Half of a pool cleaner's scrubbing roller is driven and carried at its outer end by this piece. Along the roller's axis, from the machine's centre plane, the roller's core has a hexagon socket from 119 to 129 mm, 11.8 mm across flats at its floor and 12.05 mm at its mouth, with a central hole beyond for a 3.5 mm thread-forming screw driven from outboard. A plain bush of 18.3 mm bore, slightly narrower inboard, stands in the side wall from 132 to 141.5 mm. A 17-tooth idler of module 1.5, 20 degrees, with teeth from 142 to 150 mm, meshes at 25.5 mm between centres. The speed is 69 rpm; if the brush jams, the torque can reach 1.33 N m. Water, chlorine and sand surround it, and 100,000 are wanted a year.

Gear, journal and hexagon are one acetal moulding, all formed in the same mould half, so they run true to each other without a joint. Acetal wears well in water without grease.

The centre distance asks for 17 teeth. A jam puts 1.333/0.01275 = 105 N on a tooth, about 29 MPa at the root over 8 mm of face. The journal is 18 mm at the gear and tapers inward at the same 0.6 degrees as the bush, so the play stays even and the piece leaves the mould.

The hexagon is 0.2 mm smaller than its socket. The piece is hollow from outboard, which keeps the walls near 3 mm in the journal and lets the screw in. The screw's head seats on a 3 mm floor at 122 mm. Round the head the hexagon's wall is about 2 mm; as a tube of 11.7 by 7.7 mm it sees only 5 MPa of shear in a jam.

The model, in build123d:

```python
"""Brush gear."""

import math
from build123d import *

LEAST_DRAFT = math.tan(math.radians(0.6))
SIDES = (1, -1)
CLEAR = {2.9: 3.2, 3.5: 3.9, 4.2: 4.6}
MODULE = 1.5
PINION_TEETH = 17
BACKLASH = 0.3
GEAR_IN, GEAR_OUT = 142, 150
BRUSH_OUT = 129
CORE_HEX = 12
CORE_SOCKET_X = 119
JOURNAL_D = 18


def polar(r, degrees, centre=(0, 0)):
    return (centre[0] + r * math.cos(math.radians(degrees)), centre[1] + r * math.sin(math.radians(degrees)))


def outline(points, radius=0):
    """A closed outline in the XY plane, its corners rounded."""
    wire = Wire.make_polygon([Vector(p) for p in points])
    return Face(wire).fillet_2d(radius, wire.vertices()).outer_wire() if radius else wire


def blend(*levels, on=Plane.XY):
    """A ruled loft through (height, outline) pairs."""
    return Solid.make_loft([on * (Pos(0, 0, z) * wire) for z, wire in levels], ruled=True)


def peg(x, y, d, z0, z1, draft=0.0, on=Plane.XY):
    """A round boss or hole of diameter d at z0, which narrows toward z1."""
    base = Plane(origin=on.from_local_coords((x, y, z0)), x_dir=on.x_dir, z_dir=on.z_dir * math.copysign(1, z1 - z0))
    high = abs(z1 - z0)
    return Solid.make_cone(d / 2, d / 2 - draft * high, high, base) if draft else Solid.make_cylinder(d / 2, high, base)


def turned(profile):
    """A body of revolution about Z from (r, z) corners."""
    return Solid.revolve(Face(Wire.make_polygon([(r, 0, z) for r, z in profile])), 360, Axis.Z)


def gear_outline(teeth):
    """Involute teeth, 20 degrees; the first points along +X."""
    pitch = MODULE * teeth / 2
    base, root, tip = pitch * math.cos(math.radians(20)), pitch - 1.25 * MODULE, pitch + MODULE
    involute = lambda r: math.sqrt((r / base) ** 2 - 1) - math.acos(base / r)
    half = lambda r: math.degrees((math.pi * MODULE - BACKLASH) / (4 * pitch) + involute(pitch) - involute(max(r, base)))
    foot, step, edges = max(base, root), 360 / teeth, []
    for k in range(teeth):
        at = lambda r, side, k=k: polar(r, k * step + side * half(r))
        edges += [Edge.make_three_point_arc(at(foot, s), at((foot + tip) / 2, s), at(tip, s)) for s in SIDES]
        edges += [Edge.make_line(at(root, s), at(foot, s)) for s in SIDES if foot > root]
        edges += [Edge.make_line(at(tip, -1), at(tip, 1)), Edge.make_line(at(root, 1), at(root, -1, k + 1))]
    return Face(Wire(edges))


def hexagon(across):
    return outline([polar(across / math.sqrt(3), 60 * k) for k in range(6)])


def small_gear(hub_d):
    """A full disc with 17 teeth; given a hub's diameter, both faces are sunk round the hub to leave a web."""
    with BuildPart() as gear:
        with BuildSketch(Plane.XY.offset(GEAR_IN)):
            add(gear_outline(PINION_TEETH))
        extrude(amount=8)
        for face, way in ((GEAR_IN, 1), (GEAR_OUT, -1)) if hub_d else ():
            add(turned([(hub_d / 2, face), (hub_d / 2 + 0.15, face + 2.5 * way), (8.45, face + 2.5 * way), (8.6, face)]), mode=Mode.SUBTRACT)
    return gear.part


shoulder = BRUSH_OUT
with BuildPart() as gear:
    add(small_gear(0))
    add(peg(0, 0, JOURNAL_D, GEAR_IN, shoulder, LEAST_DRAFT))
    add(blend((CORE_SOCKET_X, hexagon(CORE_HEX - 0.4)), (shoulder, hexagon(CORE_HEX - 0.15))))
    add(turned([(0, CORE_SOCKET_X), (CLEAR[3.5] / 2, CORE_SOCKET_X), (CLEAR[3.5] / 2, CORE_SOCKET_X + 3), (3.8, CORE_SOCKET_X + 3), (4, shoulder + 2.5),
                (6, shoulder + 2.5), (6.2, GEAR_IN + 2), (7.8, GEAR_IN + 3), (8, GEAR_OUT), (0, GEAR_OUT)]), mode=Mode.SUBTRACT)

result = gear.part
```
